This plate lies on a pan's floor and aligns a sliding tray's rails and drive screw. Origin: pan floor, y rearward; 100 a year.

- Rails: 12 wide, x ±75, y -215 to 85; M3 every 25 from y -202.5.
- Screw blocks: y -142 to -132 and 230 to 244; M4 at x -43 and 3, 3 mm dowel at x -20, mid-block.
- Motor plate: y 302 to 310; M4 at x -50, 10; its middle 44 mm hangs down to floor level.
- These stand at z 5; screws reach 4.5 lower.
- Stops: M4 at (-42, -121), (-42, 167). Switch: M3 at (47.5, -115.5), (47.5, -96.5).
- Fixing from below: M4 at (±55, -216), (±55, 91), (-47, 215), (7, 215).
- Keep open: 4.2 mm standoffs at x ±50, y -200, -20, 70, 160, 250; drains at x 0, y -180, 0, 170; 8 mm key holes at x -20, y 277, 292.

Moving parts pass at z 8. Thrust: 100 N.

Rails and screw have to run parallel, so one plate should locate them all. I take 6 mm 6061, laser cut, with every seat milled and every hole drilled, tapped and reamed in a single set-up, so that the dowel holes line up with the rail seats.

The seats are 1 mm deep, which puts rails and blocks at z 5 and leaves 5 mm of thread for screws that reach 4.5 mm. Rail seats are 12.1 mm wide. That leaves 0.1 mm of play, so both rails are pushed against the left wall of their seats as they are screwed down. The block seats have 0.05 mm at each face, and the dowels fix the blocks sideways.

The front is 174 mm wide for the rails. Behind y 100 only a 74 mm tongue is needed, centred on the screw. It ends in a 45 mm notch, which leaves room for the middle of the motor plate. Three windows keep the drains open and clear most standoffs; two 8 mm notches in the tongue's left edge clear two more, and the last two stand beside the tongue.

The part in CadQuery (millimetres):

```python
"""Bed. The pan's floor, the brief's z 0, lies at z = 16 here; x and y are as in the brief."""

import cadquery as cq

DOWEL_D = 3
MGN12H = dict(rail=(12, 8), pitch=25, block=(27, 45.4, 13), skirt=3, holes=(20, 20), thread=3.5)
SIDES = (-1, 1)
SHEET = 2
PAN_Z = 14
FLOOR = PAN_Z + SHEET
MID_X = 50
REAR_DECK_HOLES = [(s * MID_X, 70 + 90 * i) for i in range(3) for s in SIDES] + [(s * 150, y) for y in (10, 190) for s in SIDES]
TRAY_TRAVEL = 240
OVERRUN = 3
SCREW_X = -20  # the drive screw's axis, beside x 0, where spilt liquid can drip from above
BED, SEAT = 6, 1
BED_TOP = FLOOR + BED
SEAT_Z = BED_TOP - SEAT
BED_HALF, BED_ENDS, TONGUE_HALF = 87, (-225, 100), 37
BED_WINDOWS, BED_NOTCH = [((-63, 63), (-207, -150)), ((-63, 63), (-85, 82)), ((-32, 6), (112, 205))], 8  # the notches clear the deck's standoffs
BED_SCREWS = [(middle + s * x, y) for middle, x, y in ((0, 55, -216), (0, 55, 91), (SCREW_X, 27, 215)) for s in SIDES]
TRAY_RAIL_X = 75
TRAY_RAIL_Y = -215
TRAY_RAIL_HOLES = [MGN12H["pitch"] * (i + 0.5) for i in range(12)]
NUT_Y = -97
NUT_BRACKET = (48, 30, 18)
NUT_FACE = NUT_Y + NUT_BRACKET[1] / 2
BLOCK_HOLE_X = 23
FLOATING_Y, FLOATING = -142, 10  # front face and thickness
FIXED_Y, FIXED = 230, 14
BLOCK_DOWELS = [(SCREW_X, FLOATING_Y + FLOATING / 2), (SCREW_X, FIXED_Y + FIXED / 2)]
COUPLING_Y = 272
COUPLING = 25
SET_SCREW_IN = 5
KEY_D, KEY_HOLES = 8, [(SCREW_X, COUPLING_Y + y) for y in (SET_SCREW_IN, COUPLING - SET_SCREW_IN)]  # a key reaches the coupling's set screws from below
TRAY_MOTOR_Y, MOTOR_PLATE, MOTOR_EAR_X = 310, 8, 30  # the motor plate's rear face, its thickness, and its screws' distance from the axis
MOTOR_PLATE_W = 44
STOP_RUBBER_D = 12
TRAY_STOPS = [(SCREW_X - 22, y) for y in (NUT_Y - NUT_BRACKET[1] / 2 - OVERRUN - STOP_RUBBER_D / 2, NUT_FACE + TRAY_TRAVEL + OVERRUN + STOP_RUBBER_D / 2)]
SWITCH_HOLES = [(3.5, -9.5), (3.5, 9.5)]
TRAY_SWITCH = (44, NUT_Y - 9)
TRAY_SWITCH_HOLES = [(TRAY_SWITCH[0] + x, TRAY_SWITCH[1] + y) for x, y in SWITCH_HOLES]


def block(xs, ys, zs):
    return cq.Workplane("XY", origin=(xs[0], ys[0], zs[0])).box(xs[1] - xs[0], ys[1] - ys[0], zs[1] - zs[0], centered=False)


def bed_seats():
    """Shallow seats that locate the MGN12 rails, the bearing blocks and the motor plate."""
    rail, across, tongue = MGN12H["rail"][0] / 2 + 0.05, (-BED_HALF, BED_HALF), (SCREW_X - TONGUE_HALF, SCREW_X + TONGUE_HALF)
    return [*[((s * TRAY_RAIL_X - rail, s * TRAY_RAIL_X + rail), BED_ENDS) for s in SIDES],
            (across, (FLOATING_Y - 0.05, FLOATING_Y + FLOATING + 0.05)),
            (tongue, (FIXED_Y - 0.05, FIXED_Y + FIXED + 0.05)),
            (tongue, (TRAY_MOTOR_Y - MOTOR_PLATE, TRAY_MOTOR_Y + 2))]


def block_screws():
    return [(SCREW_X + s * BLOCK_HOLE_X, y) for y in (FLOATING_Y + FLOATING / 2, FIXED_Y + FIXED / 2) for s in SIDES]


def motor_plate_screws():
    return [(SCREW_X + s * MOTOR_EAR_X, TRAY_MOTOR_Y - MOTOR_PLATE / 2) for s in SIDES]


THICKNESS = (FLOOR, BED_TOP)
motor_gap = (MOTOR_PLATE_W + 1) / 2

bed = (
    block((-BED_HALF, BED_HALF), BED_ENDS, THICKNESS)
    .union(block((SCREW_X - TONGUE_HALF, SCREW_X + TONGUE_HALF), (BED_ENDS[0], TRAY_MOTOR_Y), THICKNESS))
    .cut(block((SCREW_X - motor_gap, SCREW_X + motor_gap), (TRAY_MOTOR_Y - 2 * MOTOR_PLATE, TRAY_MOTOR_Y + 2 * MOTOR_PLATE), THICKNESS))
    .edges("|Z").fillet(2)
)
for xs, ys in BED_WINDOWS:
    bed = bed.cut(block(xs, ys, THICKNESS).edges("|Z").fillet(5))

top = cq.Workplane("XY", origin=(0, 0, BED_TOP))
bed = (
    bed.copyWorkplane(top)
    .pushPoints([(x - BED_NOTCH, y) for x, y in REAR_DECK_HOLES if x == -MID_X and y > BED_ENDS[1]])
    .slot2D(3 * BED_NOTCH, BED_NOTCH)
    .cutBlind(-BED)
)
for xs, ys in bed_seats():
    bed = bed.cut(block(xs, ys, (SEAT_Z, BED_TOP)))

bed = (
    bed.copyWorkplane(top)
    .pushPoints([(s * TRAY_RAIL_X, TRAY_RAIL_Y + y) for s in SIDES for y in TRAY_RAIL_HOLES]).hole(3)
    .pushPoints(TRAY_SWITCH_HOLES).hole(3)
    .pushPoints(BED_SCREWS + TRAY_STOPS + block_screws() + motor_plate_screws()).hole(4)
    .pushPoints(BLOCK_DOWELS).hole(DOWEL_D)  # H7: with the seats they set the screw parallel to the rails
    .pushPoints(KEY_HOLES).hole(KEY_D)
)

result = bed
```
